An electric mower clutch has a fixed steel body that holds its coil, closes the magnetic circuit and carries a brake. Design that body. Heights are from its floor's inner face; angles run anticlockwise from the brake's centre line, seen from the open side.

- Floor: takes a pole with a 62 mm spigot and passes 1.35 mWb from it.
- A 139 mm rotor turns inside, its skirt ending at 7.9 mm; radial gap 0.5 mm.
- Brake seat: flat, at 23.7 mm. Four 5 mm rivets at radius 88.1 mm (29.8° and -8.2°) and 97.9 mm (9.3° and -28.7°). The brake covers 35° each side.
- A fixed 7 mm pin, parallel to the axis at radius 92 mm, stops rotation against 4.2 N m; it needs at least 1.5 mm of total side play.
- Lead: a 7 mm grommet at 210°, centred at 4 mm.
- Tie: a 5.5 mm hole through the flange at 0°, radius 90 mm.
- Room: radius 85 mm; 115 mm within 60° of the brake's centre line.
- Outdoors, wet. 30,000 a year.

The body must carry flux and also offer a flat seat well outside the rotor, so I draw a cup with a flange from 5 mm DC01 sheet and zinc plate it.

The floor is the tightest place for the flux: π × 62 × 4.8 mm = 935 mm², or 1.4 T. Floor, bore and flange are turned after drawing, which takes the sheet to 4.8 mm in the floor and 4.6 mm in the flange. The bore is 140 mm, for the 0.5 mm gap.

The flange reaches 104.5 mm only where brake and pin need it, and 76 mm elsewhere. Two open slots, 9.5 mm wide, lie 40.5° each side of the centre line, just outside the brake. They give the pin 2.5 mm of play, and a choice of two positions for the lead. The rivet holes are 5.2 mm. The lead's hole is drilled through the wall after drawing.

The part in CadQuery (millimetres):

```python
"""Field shell.

z = 0 is the floor's outer face, 4.8 mm below the brief's datum.
The brake's centre line points to -Y, so the lead's 210 degrees are 120 from +X.
"""

import math
import cadquery as cq

SHELL_T = 5
SKIM = 0.2  # stock on pressed faces that are turned
SHELL_Z = 1.5
FLANGE_Z = 30
POLE_GAP = 0.5  # between field and rotor
ROTOR_D = 139
SHELL_BORE = ROTOR_D + 2 * POLE_GAP
SHELL_H = FLANGE_Z - SHELL_Z
FLOOR_T = SHELL_T - SKIM
SHELL_BEND, FLANGE_BEND = 6, 4
RIM_R, FLANGE_R, EAR_ROOT, EAR_TIP, EAR_R = 76, 104.5, 56.5, 45.5, 3.5
NOTCH_W, NOTCH_AT, NOTCH_ANGLE = 9.5, 90, 40.5
TIE_HOLE, TIE_HOLE_AT = 5.5, 90
LEAD_ANGLE, LEAD_HOLE, LEAD_Z = 120, 7, 4  # way out for the lead, through the wall just above the floor
WALL_R = SHELL_BORE / 2 - SKIM + SHELL_T
POLE_SPIGOT = 62
SEAT_HOLE = POLE_SPIGOT + 0.08  # in the shell's floor
RIVET_HOLE = 5.2
SHOE_ANGLE = 19
SHOE_AT = 91.5
POST_AT = (16.5, 5)
POSTS = [POST_AT, (-POST_AT[0], -POST_AT[1])]
SHOE_PLACES = [
    cq.Location((0, 0, 0), (0, 0, 1), side * SHOE_ANGLE) * cq.Location((0, -SHOE_AT, 0))
    for side in (-1, 1)
]
POST_PLACES = [(shoe * cq.Location((*post, 0))).toTuple()[0][:2] for shoe in SHOE_PLACES for post in POSTS]


def polar(r, angle):
    return r * math.cos(math.radians(angle)), r * math.sin(math.radians(angle))


def formed_sheet():
    """The formed sheet, with a bend at the floor and one at the flange."""
    inner_r = WALL_R - SHELL_T
    top = SHELL_H + 2 * SKIM
    floor_r = inner_r - SHELL_BEND  # where the floor's bend begins
    floor_z = SHELL_T + SHELL_BEND
    flange_r = WALL_R + FLANGE_BEND  # where the flange's bend ends
    flange_z = top - SHELL_T - FLANGE_BEND
    return (
        cq.Workplane("XZ")
        .lineTo(floor_r, 0)
        .tangentArcPoint((WALL_R, floor_z), relative=False)
        .lineTo(WALL_R, flange_z)
        .tangentArcPoint((flange_r, top - SHELL_T), relative=False)
        .lineTo(FLANGE_R + 30, top - SHELL_T)
        .lineTo(FLANGE_R + 30, top)
        .lineTo(flange_r, top)
        .tangentArcPoint((inner_r, flange_z), relative=False)
        .lineTo(inner_r, floor_z)
        .tangentArcPoint((floor_r, SHELL_T), relative=False)
        .lineTo(0, SHELL_T)
        .close()
        .revolve(360, (0, 0), (0, 1))
    )


def at_notch_mouth(edge):
    p = edge.Center()
    angle = math.degrees(math.atan2(abs(p.x), -p.y))
    return math.hypot(p.x, p.y) > FLANGE_R - 2 and abs(angle - NOTCH_ANGLE) < 3


def flange_outline():
    tips = [polar(FLANGE_R, side * EAR_TIP - 90) for side in (-1, 1)]
    roots = [polar(RIM_R, side * EAR_ROOT - 90) for side in (-1, 1)]
    # for the anti-rotation pin
    notches = (
        cq.Workplane("XY")
        .polarArray(NOTCH_AT + 15, -90 - NOTCH_ANGLE, 2 * NOTCH_ANGLE, 2)
        .slot2D(30 + NOTCH_W, NOTCH_W)
        .extrude(SHELL_H)
    )
    return (
        cq.Workplane("XY")
        .moveTo(*tips[0])
        .threePointArc((0, -FLANGE_R), tips[1])
        .lineTo(*roots[1])
        .threePointArc((0, RIM_R), roots[0])
        .close()
        .extrude(SHELL_H)
        .edges("|Z")
        .fillet(EAR_R)
        .cut(notches)
        .edges("|Z")
        .filter(at_notch_mouth)
        .fillet(1)
    )


bore = (
    cq.Workplane("XY", origin=(0, 0, FLOOR_T))
    .circle(SHELL_BORE / 2)
    .extrude(SHELL_H)
    .faces("<Z")
    .edges()
    .fillet(SHELL_BEND)
)

lead_hole = (
    cq.Workplane(
        cq.Plane(
            origin=(*polar(WALL_R, LEAD_ANGLE), FLOOR_T + LEAD_Z),
            xDir=(0, 0, 1),
            normal=(*polar(1, LEAD_ANGLE), 0),
        )
    )
    .circle(LEAD_HOLE / 2)
    .extrude(SHELL_T + SHELL_BEND, both=True)
)

shell = (
    formed_sheet()
    .intersect(flange_outline())
    .cut(bore)
    .copyWorkplane(cq.Workplane("XY", origin=(0, 0, SHELL_H)))
    .pushPoints([(0, 0)])
    .hole(SEAT_HOLE)
    .pushPoints(POST_PLACES)
    .hole(RIVET_HOLE)
    .pushPoints([(0, -TIE_HOLE_AT)])
    .hole(TIE_HOLE)
    .cut(lead_hole)
)

result = shell
```
